Under the floor of a flight simulator, this lever links a foot pedal to its pivot, its pushrod and its stop. Heights are above the pivot axis, with the pedal upright in mid-travel.

- Pivot: a 12 mm pin, pressed in. The supports on both sides stand 22.8 apart.
- Pushrod: its ball joint bolts to one side with an M8 screw, at 135.
- Pedal arm: square tube, 25 with a 2 mm wall, slides on from above. Its lower end is at 150 and an M6 bolt crosses it at 182.
- Stop: a buffer of 20 mm diameter, centred at 95, with its upright face 36 in front of the pivot. The lever meets it squarely after 13° of forward travel.
- Loads: 700 N forward on the pedal at 332, applied 68 to one side; up to 1.9 kN from the pushrod.
- 40 a year.

The arm's bore of 21 sets the section: a bar 20.8 square, with 0.1 of play on each side. The same thickness leaves 1 mm to each pivot support. One outline milled from 6061 plate gives the whole part.

Its tongue runs up to 230, so 80 mm of it sits inside the tube and takes the bending; the M6 bolt only keeps the arm on. A boss of 18 radius surrounds the pressed pin.

The front has a pad between 89 and 115 that slopes by 13°. At full travel it stands upright and meets the buffer flat instead of on an edge.

The M8 thread weakens the bar at 135. There the foot's load gives 700 x 197 / 1,414 mm³ = 98 MPa. Just above the pad, with the pushrod driving the lever into the stop as well, it is about 126 MPa. The side load adds some 26 MPa of shear.

The part in FreeCAD (millimetres):

```python
"""Pedal lever, lying on its side: y is the height above the pivot axis, -x is forward, and z runs through the thickness from one side."""

import math
import FreeCAD as App
import Part
from FreeCAD import Vector

TIGHT = 0.03
LEAD_IN = 0.5
PEDAL_THROW = 13
PIVOT_D = 12
ARM_W = 25
ARM_WALL = 2
ARM_BOLT = 182
TONGUE_1 = 230
PEDAL_T = ARM_W - 2 * ARM_WALL - 0.2
PEDAL_LINK, PEDAL_PAD_0, PEDAL_PAD_1 = 135, 89, 115  # from the pivot: the pushrod, and the pad that meets the stop


def tan(a):
    return math.tan(math.radians(a))


half, proud = PEDAL_T / 2, (PEDAL_PAD_1 - PEDAL_PAD_0) * tan(PEDAL_THROW)
boss_r = 18
neck = math.sqrt(boss_r**2 - half**2)  # where the arm's sides meet the boss


def pedal_lever_outline():
    """The pad on its front stands upright when it meets the stop."""
    corners = [(half, neck), (half, TONGUE_1 - 2), (half - 2, TONGUE_1), (-half + 2, TONGUE_1), (-half, TONGUE_1 - 2),
               (-half, PEDAL_PAD_1), (-half - proud, PEDAL_PAD_0), (-half, PEDAL_PAD_0 - 20), (-half, neck)]
    points = [Vector(x, y, 0) for x, y in corners]
    boss = Part.Arc(points[-1], Vector(0, -boss_r, 0), points[0]).toShape()
    return Part.Face(Part.Wire(Part.makePolygon(points).Edges + [boss]))


def upright_edges(shape, corners):
    """The edges along z that stand on the corners (x, y)."""
    return [e for e in shape.Edges
            if any((e.CenterOfMass - Vector(x, y, PEDAL_T / 2)).Length < 0.01 for x, y in corners)]


piece = pedal_lever_outline().extrude(Vector(0, 0, PEDAL_T))
piece = piece.makeFillet(10, upright_edges(piece, [(half, neck), (-half, neck), (-half, PEDAL_PAD_0 - 20), (-half, PEDAL_PAD_1)]))
piece = piece.makeFillet(3, upright_edges(piece, [(-half - proud, PEDAL_PAD_0)]))

# the reamed pivot bore, with its lead-in on the upper side
pivot_d = PIVOT_D - TIGHT
sink = pivot_d + 2 * LEAD_IN
sink_depth = sink / 2 - pivot_d / 4
holes = [
    Part.makeCylinder(pivot_d / 2, PEDAL_T),
    Part.makeCone(pivot_d / 4, sink / 2, sink_depth, Vector(0, 0, PEDAL_T - sink_depth)),
    Part.makeCylinder(6.2 / 2, PEDAL_T, Vector(0, ARM_BOLT, 0)),
    Part.makeCylinder(8 / 2, PEDAL_T, Vector(0, PEDAL_LINK, 0)),  # tapped M8
]
for hole in holes:
    piece = piece.cut(hole)

result = piece
Part.show(result)
```
